The front half of a hospital robot's base needs an outer skin that slides off forward for battery changes. Heights are from the floor, lengths ahead of the axle line, where the rear half begins. It stands on a floor plate (top at 26 mm, 715 x 519 mm overall) and surrounds a top plate (upper face at 234 mm, 711 x 515 mm). Wheel arches cover its ends to a 105 mm radius about 79 mm height; their bodies reach inward to 85 mm radius about 93 mm, and 96 mm ahead below 46 mm. M4 screws through them hold it at 94 mm ahead, 58 and 102 mm high. Casters with 75 mm wheels and 25 mm trail swivel inside it, 287 mm ahead and 188 mm off centre. It leaves open:
- the scanner: 292 mm wide at 181 mm, each side widening 0.36 per mm upward
- a low recess: 304 mm wide at 40 mm, 230 at 117 mm; a plastic block 0.3 mm behind the skin backs the strip below it
- corner lights: 14 mm high at 82 mm, from 237 mm ahead to 197 mm off centre
- on the left: a 10 mm button (178 ahead, 105 high) with M3 screws 25 mm apart, and the lead (225, 34) of a rubber safety edge, which is stuck round the skin from 20 to 40 mm high

Expect kicks. 120 a year.

One strip bent round three sides has no seams at the corners, where trolleys hit. At 120 a year it does not pay for a forming tool, so I laser cut 2 mm 5052 flat, with every opening in it, and roll two corners of 55 mm outside radius.

The skin is 716 x 520 mm over its outside when both halves are on, which leaves 0.5 mm round the top plate. Each half stops 0.3 mm short of the axle line, so coated edges do not rub.

On each side a foot 99 mm long and 24 mm wide is bent inward. It rests on the floor plate and stiffens the lower edge against kicks. Below the recess only a 14 mm strip is left, and the block behind it takes the kicks there. The feet pass the casters as the skin slides off. They begin 236 mm off centre, and a caster wheel turned straight outward reaches 249 mm at their height, so it would block them by 13 mm: drive the robot 0.3 m straight ahead before the skin is taken off. If the battery is too dead for that, jack the front of the floor plate up onto blocks and turn both casters in line by hand. The cut for the wheel arch is 86 mm in radius, 1 mm clear of the arch's body and hidden under its rim.

Clinch nuts give the thin sheet its M4 and M3 threads. The cut edges are broken by 0.3 mm, so that the powder coat holds on them and hands are safe. The small round holes stay square, which suits the clinch nuts. Only the 6 mm hole is broken by 0.3 mm on both sides too, because a square edge would chafe the safety edge's lead.

The part in CadQuery (millimetres):

```python
"""Front shell. x = 0 is the axle line and the front is -x; the robot's left is -y, and z = 0 is the floor."""

import cadquery as cq

CLINCH = {3: (4.2, 6.3, 1.5), 4: (5.4, 7.9, 2)}  # shank, body, height
SKIN = 2  # aluminium sheet; the feet are bent at an inside radius of one thickness
SEAM = 0.3  # the front and rear halves each stop this far short of the axle line
EDGE_BREAK = 0.3  # on the cut edges of the sheets that a hand meets
BASE_X, BASE_Y, BASE_R = 358, 260, 55  # half length, half width, corner
SHELL_FRONT_Z = 234
SKIRT_Z1 = 40
NOTCH_Z = 181
NOTCH_Y = 146
NOTCH_SLOPE = 0.36
NOTCH_R = 12
RECESS_Z = 117
RECESS_Y0 = 152
RECESS_Y1 = 115
RECESS_R = 14
WELL_R = 82
ARCH_FOOT = 14
WELL_Z = 93
LAMP_Z = 82
LAMP_H = 14
LAMP_X = 237
LAMP_Y = 197
RESET_X = -178
RESET_Z = 105
RESET_PITCH = 25
FLANGE = 24
SHELL_FOOT = (108, 207)
SHELL_SCREW_X = 94
SHELL_SCREW_ZS = (58, 102)
EDGE_LEAD = (-225, 34)  # a safety edge's lead goes in behind it
LEAD_D = 6  # the lead's hole, broken on both sides so that it doesn't chafe
STEEL = 4
FLOOR_Z = 22
FLOOR_TOP = FLOOR_Z + STEEL

CORNER_X, CORNER_Y = BASE_X - BASE_R, BASE_Y - BASE_R  # centre of the corner bends
INNER_X, INNER_Y = BASE_X - SKIN, BASE_Y - SKIN


def front_wall():
    """A workplane in (y, z) just ahead of the front wall."""
    return cq.Workplane("YZ", origin=(-BASE_X - 1, 0, 0))


def left_wall():
    """A workplane in (x, z) inside the left wall, facing out."""
    return cq.Workplane("XZ", origin=(0, -CORNER_Y, 0))


def is_cut_edge(edge):
    """Tells the sheet's outline and cut-outs from its bend lines and the short edges across its thickness."""
    centre = edge.Center()
    across = (
        abs(centre.x + BASE_X - SKIN / 2),
        abs(abs(centre.y) - BASE_Y + SKIN / 2),
        abs(centre.z - FLOOR_TOP - SKIN / 2),
    )
    bends = (
        abs(centre.x + CORNER_X),
        abs(abs(centre.y) - CORNER_Y),
        abs(abs(centre.y) - BASE_Y + 2 * SKIN),
        abs(centre.z - FLOOR_TOP - 2 * SKIN),
    )
    return min(across + bends) > 0.01


# The wall round the front end
shell = (
    cq.Workplane("XY", origin=(0, 0, FLOOR_TOP))
    .moveTo(-SEAM, -BASE_Y)
    .lineTo(-CORNER_X, -BASE_Y)
    .tangentArcPoint((-BASE_X, -CORNER_Y), relative=False)
    .lineTo(-BASE_X, CORNER_Y)
    .tangentArcPoint((-CORNER_X, BASE_Y), relative=False)
    .lineTo(-SEAM, BASE_Y)
    .lineTo(-SEAM, INNER_Y)
    .lineTo(-CORNER_X, INNER_Y)
    .tangentArcPoint((-INNER_X, CORNER_Y), relative=False)
    .lineTo(-INNER_X, -CORNER_Y)
    .tangentArcPoint((-CORNER_X, -INNER_Y), relative=False)
    .lineTo(-SEAM, -INNER_Y)
    .close()
    .extrude(SHELL_FRONT_Z - FLOOR_TOP)
)

# Wheel arches
low, cut, step = WELL_R + ARCH_FOOT + 1, WELL_R + 4, FLOOR_TOP + 22
arches = (
    cq.Workplane("XZ")
    .moveTo(-low, 0)
    .lineTo(-low, step)
    .lineTo(-cut, step)
    .lineTo(-cut, WELL_Z)
    .threePointArc((0, WELL_Z + cut), (cut, WELL_Z))
    .lineTo(cut, step)
    .lineTo(low, step)
    .lineTo(low, 0)
    .close()
    .extrude(BASE_Y + 1, both=True)
)
shell = shell.cut(arches)

# Low recess
recess = (
    front_wall()
    .polyline([(RECESS_Y0, SKIRT_Z1), (RECESS_Y1, RECESS_Z), (-RECESS_Y1, RECESS_Z), (-RECESS_Y0, SKIRT_Z1)])
    .close()
    .extrude(6)
    .edges("|X and >Z")
    .fillet(RECESS_R)
)
shell = shell.cut(recess)

# Lamp slots, round both corners
side_lamps = (
    left_wall()
    .center(-(LAMP_X + BASE_X + 20) / 2, LAMP_Z)
    .slot2D(BASE_X + 20 - LAMP_X, LAMP_H)
    .extrude(BASE_R + 1)
    .mirror("XZ", union=True)
)
lamp_y = (LAMP_Y + BASE_Y + 20) / 2
front_lamps = (
    front_wall()
    .pushPoints([(-lamp_y, LAMP_Z), (lamp_y, LAMP_Z)])
    .slot2D(BASE_Y + 20 - LAMP_Y, LAMP_H)
    .extrude(6)
)
shell = shell.cut(side_lamps).cut(front_lamps)

# The safety edge's lead
shell = shell.cut(left_wall().center(*EDGE_LEAD).circle(LEAD_D / 2).extrude(BASE_R + 1))

# A foot bent inward from the lower edge of both side walls, between two reliefs
foot_x0, foot_x1 = -SHELL_FOOT[1], -SHELL_FOOT[0]
foot_top = FLOOR_TOP + 3 * SKIN
relief = (
    cq.Workplane("XY", origin=(foot_x0 - SKIN, INNER_Y - 1, FLOOR_TOP))
    .box(foot_x1 - foot_x0 + 2 * SKIN, SKIN + 2, 3 * SKIN, centered=False)
    .mirror("XZ", union=True)
)
foot = (
    cq.Workplane("YZ", origin=(foot_x0, 0, 0))
    .moveTo(BASE_Y - FLANGE, FLOOR_TOP)
    .lineTo(BASE_Y - 2 * SKIN, FLOOR_TOP)
    .tangentArcPoint((BASE_Y, FLOOR_TOP + 2 * SKIN), relative=False)
    .lineTo(BASE_Y, foot_top)
    .lineTo(INNER_Y, foot_top)
    .lineTo(INNER_Y, FLOOR_TOP + 2 * SKIN)
    .tangentArcPoint((BASE_Y - 2 * SKIN, FLOOR_TOP + SKIN), relative=False)
    .lineTo(BASE_Y - FLANGE, FLOOR_TOP + SKIN)
    .close()
    .extrude(foot_x1 - foot_x0)
)
shell = shell.cut(relief).union(foot).union(foot.mirror("XZ"))

# The scanner notch
notch_top = SHELL_FRONT_Z + 1
notch_y = NOTCH_Y + (notch_top - NOTCH_Z) * NOTCH_SLOPE
notch = (
    front_wall()
    .polyline([(NOTCH_Y, NOTCH_Z), (notch_y, notch_top), (-notch_y, notch_top), (-NOTCH_Y, NOTCH_Z)])
    .close()
    .extrude(6)
    .edges("|X and <Z")
    .fillet(NOTCH_R)
)
shell = shell.cut(notch)

# Break the outline and cut-outs on both sides; the round holes that follow stay square
shell = shell.edges().filter(is_cut_edge).chamfer(EDGE_BREAK)

# Shell screws, through both side walls
shell_screws = (
    cq.Workplane("XZ")
    .pushPoints([(-SHELL_SCREW_X, z) for z in SHELL_SCREW_ZS])
    .circle(CLINCH[4][0] / 2)
    .extrude(BASE_Y + 1, both=True)
)
shell = shell.cut(shell_screws)

# Reset button and its screws
reset = left_wall().center(RESET_X, RESET_Z).circle(11 / 2).extrude(BASE_R + 1)
reset_screws = (
    left_wall()
    .pushPoints([(RESET_X, RESET_Z + j * RESET_PITCH / 2) for j in (-1, 1)])
    .circle(CLINCH[3][0] / 2)
    .extrude(BASE_R + 1)
)
shell = shell.cut(reset).cut(reset_screws)

result = shell
```
